- Rear part of the ledge under a drone's battery hatch. It carries the hatch's edge, its seal and three of its eight quarter-turn fasteners.
- Datum: middle of the hatch opening's rear edge; forward is positive.
- The opening is 176 mm wide, with rear corners of 20 mm radius, in a curved shell 1.1 mm thick. The hatch lies flush in it.
- Fastener receptacles, 6.4 mm in diameter and 5 mm long: at 8 mm on the centre line, and at 100 mm, 82 mm to either side. Their tops lie 2.1 mm under the shell's outside. They are knurled and stand square to the shell; their places are measured on its outside. Each stud's retaining ring, 5.6 mm across and 0.6 mm thick, lies against the hatch's underside.
- Seal: foam strip 2.5 mm wide and 2 mm high, to be squeezed by about 30%.
- The ledge's front part ends 150.75 mm ahead of the datum.
- Air suction at 150 km/h pulls about 10 N on each fastener. Rain and dust, IP54.
- 60 a year.

The ledge has to follow a doubly curved shell and hold a groove and three bosses. Sintered PA12 gives all that in one piece without a mould, which suits 60 a year.

The U-shaped band is 14 mm wide: 5 mm lie under the shell for the bond and 9 mm reach into the opening. It is 4.85 mm thick, with its top 1.25 mm under the outside, which leaves 0.15 mm for adhesive.

The groove's floor lies 2.5 mm under the outside. The hatch's underside is at 1.1 mm, so the 2 mm foam is pressed to 1.4 mm, or 30%.

Bosses of 9 mm reach 8 mm under the outside and take the receptacles, which are melted in. Their bores are 6.0 mm, 0.4 mm narrower than the receptacles: in a bore of 6.4 mm the knurls would find no plastic to grip, and a receptacle could turn or pull out. This leaves 1.5 mm of wall. A wider mouth above each leaves room for the stud's retaining ring. The front ends stop 1.5 mm short of the other part; sealant fills that gap and takes up errors in length.

The model, in CadQuery:

```python
"""Battery sill extension, in the drone's coordinates: x across, y toward the tail, z up from the floor.

The middle of the hatch opening's rear edge is at x = 0, y = 70.
"""

import math
import cadquery as cq

SKIN = 1.1
BOND = 0.08  # half the bond line between an upper and a lower skin
GLUE = 0.15  # bond line between a skin and what it lies on
LIP = SKIN + BOND  # the square land at a leading edge
TRAIL = 1.4  # half the thickness of a trailing edge; the adhesive that fills it is left out
LEAD_IN = 0.5
UPPER, LOWER = 1, -1
SIDES = (1, -1)
STEPS = 22  # steps between the points on a skin's section
SEAM_X = 554
WING_Y, WING_Z = -30, 338  # leading edge at the seam
FOIL = {UPPER: (0.096, 0.34, 2, 1), LOWER: (0.032, 0.15, 3, 5)}  # height and place of the crest in chords, fullness of the nose, straightness of the rear
NOSE_Y, NOSE_Z, STERN_Y = -600, 277, 440
BODY_PLAN = [  # x, nose y, nose z, rear y, rear z, how far the shape has turned from fuselage to wing in %
    (0, NOSE_Y - 1, NOSE_Z, STERN_Y, NOSE_Z, 0),
    (16, -598, NOSE_Z, STERN_Y, NOSE_Z, 0),
    (33, -585, NOSE_Z, STERN_Y, NOSE_Z, 0),
    (50, -560, 280, STERN_Y, 280, 0),
    (66, -520, 283, STERN_Y, 283, 0),
    (79, -465, 286, 438, 286, 0),
    (89, -398, 288, 428, 288, 5),
    (97, -322, 290, 410, 288, 15),
    (104, -245, 291, 392, 286, 30),
    (115, -172, 293, 372, 282, 50),
    (134, -116, 294, 351, NOSE_Z, 72),
    (164, -82, 296, 332, NOSE_Z, 90),
    (208, -66, 300, 320, NOSE_Z, 100),
    (272, -58, 308, 315, 287, 100),
    (352, -50, 317, 311, 296, 100),
    (448, -41, 327, 305, 306, 100),
    (SEAM_X, WING_Y, WING_Z, 299, 317, 100)]
BODY_DEPTH = [  # for each row above: height of the back, depth of the belly, and the stern's opening above and below
    (99, 40, 46, 16), (99, 40, 45, 16), (99, 40, 40, 16), (94, 43, 27, 13), (86, 46, 9, 5), (75, 48, 0, 0), (64, 47, 0, 0), (55, 46, 0, 0), (51, 42, 0, 0),
    (47, 37, 0, 0), (45, 27, 0, 0), (43, 18, 0, 0), (41, 14, 0, 0), (39, 13, 0, 0), (38, 12, 0, 0), (36, 11, 0, 0), (32, 11, 0, 0)]
HULL = {UPPER: (0.42, 2, -0.1), LOWER: (0.34, 3.4, -0.6)}  # place of the crest, fullness of the nose, straightness of the rear
HATCHES = {"battery": (88, -360, 70, 70, 20)}  # half width, front, rear, their corner radii
HATCH_FASTENERS = {"battery": [(0, -352), *[(side * 82, y) for y in (-235, -130, -30) for side in SIDES], (0, 62)]}  # captive quarter-turn studs
RECEPTACLE = (6.4, 5)
RECEPTACLE_BORE = 6  # narrower than the receptacle, so that its knurls melt into the plastic
RECEPTACLE_TOP = 2.1
RECEPTACLE_BOSS = (9, 8)
SILL_SPLIT, SILL_GAP = -80, 1.5  # the long sill is two halves that fit the sintering chamber; sealant fills the gap that takes up their lengths' error
SILL = 5
SILL_OUT = 5
SILL_IN = 9
SILL_FEET = {"battery": 322}
GASKET = (2.5, 2)
GASKET_IN = 0.8
GASKET_SQUEEZE = 0.6
HEIGHT = 600


def steer(rows, s):
    """The row at s on the smooth curve that the rows steer; s counts rows from 0."""
    k = max(min(int(s), len(rows) - 2), 0)
    f = s - k
    before = rows[k - 1] if k else [2 * a - b for a, b in zip(rows[0], rows[1])]
    after = rows[k + 2] if k + 2 < len(rows) else [2 * a - b for a, b in zip(rows[-1], rows[-2])]
    weights = ((1 - f) ** 3, 3 * f ** 3 - 6 * f * f + 4, -3 * f ** 3 + 3 * f * f + 3 * f + 1, f ** 3)
    return [sum(w * v for w, v in zip(weights, column)) / 6 for column in zip(before, rows[k], rows[k + 1], after)]


def solve(miss, low, high):
    """Where miss passes through zero between low and high."""
    a, b = miss(low), miss(high)
    for _ in range(11):
        middle = (low + high) / 2
        m = miss(middle)
        low, a, high, b = (middle, m, high, b) if (m > 0) == (a > 0) else (low, a, middle, m)
    return low + (high - low) * a / (a - b)


def share(t):
    """The share of the chord at t, in short steps round the leading edge."""
    return t * t * (1 + t) / 2


def rise(u, top, end, crest, nose, rear):
    """Height of a skin over the chord line at the share u of the chord."""
    if u <= crest:
        return LIP + (top - LIP) * math.sqrt(1 - (1 - u / crest) ** nose)
    v = (u - crest) / (1 - crest)
    return top - (top - end) * v * v * (1 + rear) / (1 + rear * v)


HALF_BODY = [(*plan, *depth) for plan, depth in zip(BODY_PLAN, BODY_DEPTH)]
BODY_ROWS = [(-row[0], *row[1:]) for row in HALF_BODY[:0:-1]] + HALF_BODY
BODY_END = len(BODY_ROWS) - 1


def body_surface(s, t, half):
    """Fuselage and inner wing: s runs through the rows, t from the leading to the trailing edge."""
    x, y0, z0, y1, z1, wing, back, belly, above, below = steer(BODY_ROWS, s)
    shape = [a + (b - a) * wing / 100 for a, b in zip(HULL[half], FOIL[half][1:])]
    top, opening = (back, above) if half == UPPER else (belly, below)
    u = share(t)
    return cq.Vector(x, y0 + (y1 - y0) * u, z0 + (z1 - z0) * u + half * rise(u, top, TRAIL + opening, *shape))


def row_at(x):
    return solve(lambda s: steer(BODY_ROWS, s)[0] - x, 0, BODY_END)


def outward(surface, s, t, half, step=1e-4):
    along = surface(s + step, t, half) - surface(s - step, t, half)
    across = surface(s, min(t + step, 1), half) - surface(s, max(t - step, 0), half)
    return (along.cross(across) * half).normalized()


def under(surface, s, t, half, depth):
    """The point that lies depth beneath the outside."""
    return surface(s, t, half) - outward(surface, s, t, half) * depth


def on_body(x, y, half):
    """The plane that touches the body over or under a point of the plan."""
    s = row_at(x)
    t = solve(lambda t: body_surface(s, t, half).y - y, 0, 1)
    normal = outward(body_surface, s, t, half)
    return cq.Plane(origin=body_surface(s, t, half), xDir=cq.Vector(0, 1, 0).cross(normal), normal=normal)


def spread(first, last, count):
    return [first + (last - first) * k / count for k in range(count + 1)]


def stations(first, last):
    """Places for the sections of a loft through the rows, closer at its ends."""
    return [first, first + 0.15, *spread(first, last, round(2 * (last - first)))[1:-1], last - 0.15, last]


def curve(point, step=1e-3):
    """A spline through point(0) to point(1)."""
    pace = 1 / (step * STEPS)
    ways = [(point(step) - point(0)) * pace, (point(1) - point(1 - step)) * pace]
    return cq.Edge.makeSpline([point(t) for t in spread(0, 1, STEPS)], tangents=ways, parameters=list(range(STEPS + 1)), scale=False)


def lines(*points):
    return [cq.Edge.makeLine(a, b) for a, b in zip(points, points[1:])]


def foil_section(surface, s, half, depth, flat):
    """A skin's section at a depth. It ends plumb under the trailing edge; a flat one keeps to the section's plane."""
    trailing, last = surface(s, 1, half), under(surface, s, 1, half, depth)
    square = (surface(s + 0.01, 1, half) - surface(s - 0.01, 1, half)).cross(cq.Vector(0, 0, 1))
    chordwise = trailing - surface(s, 0.999, half)
    reach = chordwise * ((trailing - last).dot(square) / chordwise.dot(square))

    def point(t):
        spot = under(surface, s, t, half, depth) + reach * t ** 8
        return cq.Vector(trailing.x, spot.y, spot.z) if flat else spot
    return curve(point)


def skin_section(surface, s, half, flat=True, depths=(0, SKIN)):
    outer, inner = (foil_section(surface, s, half, depth, flat) for depth in depths)
    down = cq.Vector(0, 0, -half * (LIP - BOND))
    start, end = outer.startPoint(), inner.startPoint()
    return cq.Wire.assembleEdges([outer, *lines(outer.endPoint(), inner.endPoint()), inner, *lines(end, end + down, start + down, start)])


def body_layer(half, depths=(0, SKIN)):
    """The layer of the body between two depths."""
    sections = [skin_section(body_surface, s, half, s in (0, BODY_END), depths) for s in stations(0, BODY_END)]
    return cq.Workplane(obj=cq.Solid.makeLoft(sections))


def hatch_column(name, grow=0):
    """The hatch's plan, carried up from the sill's feet"""
    half, front, rear, front_radius, rear_radius = HATCHES[name]
    return (
        cq.Workplane("XY", origin=(0, (front + rear) / 2, SILL_FEET[name]))
        .rect(2 * (half + grow), rear - front + 2 * grow)
        .extrude(HEIGHT)
        .edges("|Z and <Y").fillet(front_radius + grow)
        .edges("|Z and >Y").fillet(rear_radius + grow)
    )


def hatch_seats(name, depth=0):
    return [cq.Workplane(on_body(x, y, UPPER)).workplane(offset=-depth) for x, y in HATCH_FASTENERS[name]]


def gasket(name, play=0):
    """A foam strip at its free height, which the hatch squeezes by 30%; with play, its groove."""
    ring = hatch_column(name, play - GASKET_IN).cut(hatch_column(name, -GASKET_IN - GASKET[0] - play))
    return body_layer(UPPER, (SKIN - GASKET_SQUEEZE, SKIN - GASKET_SQUEEZE + GASKET[1])).intersect(ring)


def sill(name):
    """The ledge under a hatch's edge, with the gasket's groove and bosses for receptacles"""
    pads = cq.Workplane("XY", origin=(0, 0, SILL_FEET[name])).pushPoints(HATCH_FASTENERS[name]).circle(5.5).extrude(HEIGHT)
    ring = hatch_column(name, SILL_OUT).cut(hatch_column(name, -SILL_IN)).union(pads)
    ledge = body_layer(UPPER, (SKIN + GLUE, SKIN + SILL)).intersect(ring)
    for seat in hatch_seats(name, RECEPTACLE_TOP):
        ledge = (
            ledge
            .union(seat.circle(RECEPTACLE_BOSS[0] / 2).extrude(RECEPTACLE_TOP - RECEPTACLE_BOSS[1]))
            .cut(seat.circle(RECEPTACLE_BORE / 2).extrude(-RECEPTACLE[1]))
            .cut(seat.circle(RECEPTACLE[0] / 2 + LEAD_IN).extrude(RECEPTACLE_TOP))  # room for the stud's retainer
        )
    return ledge.cut(gasket(name, 0.1))


way = 1

rear_space = (
    cq.Workplane("ZX", origin=(0, SILL_SPLIT + way * SILL_GAP / 2, 0))
    .rect(2 * HEIGHT, 2 * HEIGHT)
    .extrude(way * HEIGHT)
)

result = sill("battery").intersect(rear_space)
```
